On top of a compressor's air cooler we need a plate that holds the tube ends in place and ties the fan shroud to the cooler. Taking the centre of the fins' top face as datum, with y along the air flow, the fins measure 220 × 52 mm, and twelve copper tubes come up at x = ±16, ±48 and ±80, y = ±12; they go in at 7.5 mm, are expanded to 8 mm, and end 11.6 mm up, where pipes are brazed to them by torch. The shroud is 220 mm wide inside, and its top sheet, whose underside is 1.2 mm above the datum, is held from above by M4 screws at x = ±70, y = -35, while a thin cable crosses the downstream side at x = -101 in a clip that grips 7 mm of sheet edge; 300 a year.

The shroud's screws lie 9 mm upstream of the fins, so the plate has to reach beyond them. It runs 18 mm past the fins' front edge, and two pressed-in M4 nuts sit under that strip, 5 mm clear of the fins. The screws then go in from above with nobody holding a nut.

It is 216 mm wide, which leaves 2 mm at each side within the shroud. The twelve holes are 7.9 mm: 0.4 mm of play while the tubes go in, and a firm grip once they are expanded to 8.

Along the downstream edge a single bend makes a 9 mm rib. It keeps the plate flat while the tubes are expanded and gives the cable clip its 7 mm of edge. Its top is 2.6 mm below the tube mouths, so the torch still reaches the joints.

Galvanised 1.2 mm sheet, laser-cut and bent once, needs no coating inside the cabinet.

The part in build123d (millimetres):

```python
"""Upper end plate."""

from build123d import *

THIN, THICK = 1.2, 2                          # the plate's sheet, and a size that only sets the cutters' depth; inside bend radius = sheet thickness
CLINCH_HOLE = 5.4
COOLER_Y = -70
COOLER = (220, 52)
COIL_D = 8
COIL_PITCH = 32
ROW_GAP = 24
COIL_HOLE = COIL_D - 0.1
COIL_XS = [COIL_PITCH * (k - 2.5) for k in range(6)]
COIL_HOLES = [(x, y) for y in (-ROW_GAP / 2, ROW_GAP / 2) for x in COIL_XS]
SHROUD_XS = (-70, 70)
SHROUD_TIE_Y = -105
RIB = 9


def turned(profile, flats=None, sides=6):
    """A profile of (diameter, z) revolved, from round bar or from bar with flats."""
    with BuildPart() as part:
        with BuildSketch(Plane.XZ):
            Polygon(*[(d / 2, z) for d, z in profile], align=None)
        revolve(axis=Axis.Z)
        if flats:
            with BuildSketch():
                RegularPolygon(flats / 2, sides, major_radius=False, rotation=45 * (sides == 4))
            extrude(amount=60, both=True, mode=Mode.INTERSECT)
    return part.part


def rod(d, z0, z1, bore=0):
    return turned([(bore, z0), (d, z0), (d, z1), (bore, z1)])


def slab(size, z0, z1, radius=0):
    with BuildPart() as part:
        with BuildSketch(Plane.XY.offset(z0)):
            RectangleRounded(*size, radius) if radius else Rectangle(*size)
        extrude(amount=z1 - z0)
    return part.part


def flange(middle, out, length, height, t, way=(0, 0, 1)):
    """A square bend and its leg. It begins at middle, on the plate's outside face, and rises along way."""
    with BuildPart() as part:
        with BuildSketch(Plane(middle, out, Vector(out).cross(Vector(way)))):
            with BuildLine():
                RadiusArc((0, 0), (2 * t, 2 * t), -2 * t)
                Polyline((2 * t, 2 * t), (2 * t, height), (t, height), (t, 2 * t))
                RadiusArc((t, 2 * t), (0, t), t)
                Line((0, t), (0, 0))
            make_face()
        extrude(amount=length / 2, both=True)
    return part.part


def holes(d, places, depth=THICK + 0.5):
    """Cutters through a sheet, at places on it."""
    return [(p if isinstance(p, Location) else Pos(*p)) * rod(d, -depth, depth) for p in places]


near, far = SHROUD_TIE_Y - COOLER_Y - 9, COOLER[1] / 2
with BuildPart() as plate:
    add(Pos(0, (near + far) / 2) * slab((COOLER[0] - 4, far - near), 0, THIN))
    add(flange((0, far, 0), (0, 1, 0), COOLER[0] - 4, RIB, THIN))
    add(holes(COIL_HOLE, COIL_HOLES), mode=Mode.SUBTRACT)
    add(holes(CLINCH_HOLE, [(x, SHROUD_TIE_Y - COOLER_Y) for x in SHROUD_XS]), mode=Mode.SUBTRACT)

result = plate.part
```
